- Pivot sleeve in the folding knee of a robot's safety bumper. A link must swing on it by 70° without sticking, whatever the bolt's tightness.
- Datum: upper face of the arm's lower plate.
- The arm's two plates are 53 mm apart inside. An M10 bolt clamps them on this part with 5 kN.
- The link has two plastic bushes, bore 14 mm, with Ø22 flanges. Over the flanges it is 39.5 mm high, and it must stay at the bottom of the gap.
- It sits about 125 mm above wet grass, and nobody will grease it.
- 300 a year.

If the plates closed on the link, the bumper could stick, so the sleeve takes the clamp: it is 53 mm long, the full gap. The link needs only 39.5 mm of that. A collar fills the top 13 mm and leaves a 40 mm journal, which gives 0.5 mm of end play and keeps the link from climbing. I turn collar and journal in one piece, so no loose spacer can be forgotten.

The collar is Ø22, like the bush flange that it faces. The journal is 13.95 mm for the 14 mm bushes, and the bore 10.5 mm for the bolt. The thinnest ring is at the chamfered lower end, 45 mm²; 5 kN makes 111 MPa there, against a yield of about 205 MPa for 304. Stainless runs dry on plastic and doesn't rust into the bush.

CAD program (FreeCAD, mm):

```python
"""Knee sleeve."""

import FreeCAD as App
import Part
from FreeCAD import Vector

SHEET = 3
CLEAR = {3: 3.2, 4: 4.5, 5: 5.5, 6: 6.6, 8: 9, 10: 10.5, 12: 12.5}  # holes for screws
RUN = 0.05  # a shaft's clearance in its bush
LEAD = 0.5  # lead-in chamfer
BAR_H = 46
ARM_H = 59
SLEEVE_D = 14


def circles(part, *which):
    """The round edges (diameter, z) about the z axis."""
    return [e for e in part.Edges if isinstance(e.Curve, Part.Circle) for d, z in which
            if abs(e.Curve.Radius - d / 2) < 1e-3 and (e.Curve.Center - Vector(0, 0, z)).Length < 1e-3]


length = ARM_H - 2 * SHEET
collar = ARM_H - BAR_H

tube = Part.makeCylinder((SLEEVE_D - RUN) / 2, length)
if collar:
    tube = tube.fuse(Part.makeCylinder((SLEEVE_D + 8) / 2, collar, Vector(0, 0, length - collar)))
tube = tube.cut(Part.makeCylinder(CLEAR[10] / 2, length)).removeSplitter()
tube = tube.Solids[0]
tube = tube.makeChamfer(LEAD, circles(tube, (SLEEVE_D - RUN, 0), (SLEEVE_D + 8 if collar else SLEEVE_D - RUN, length)))

result = tube
Part.show(result)
```
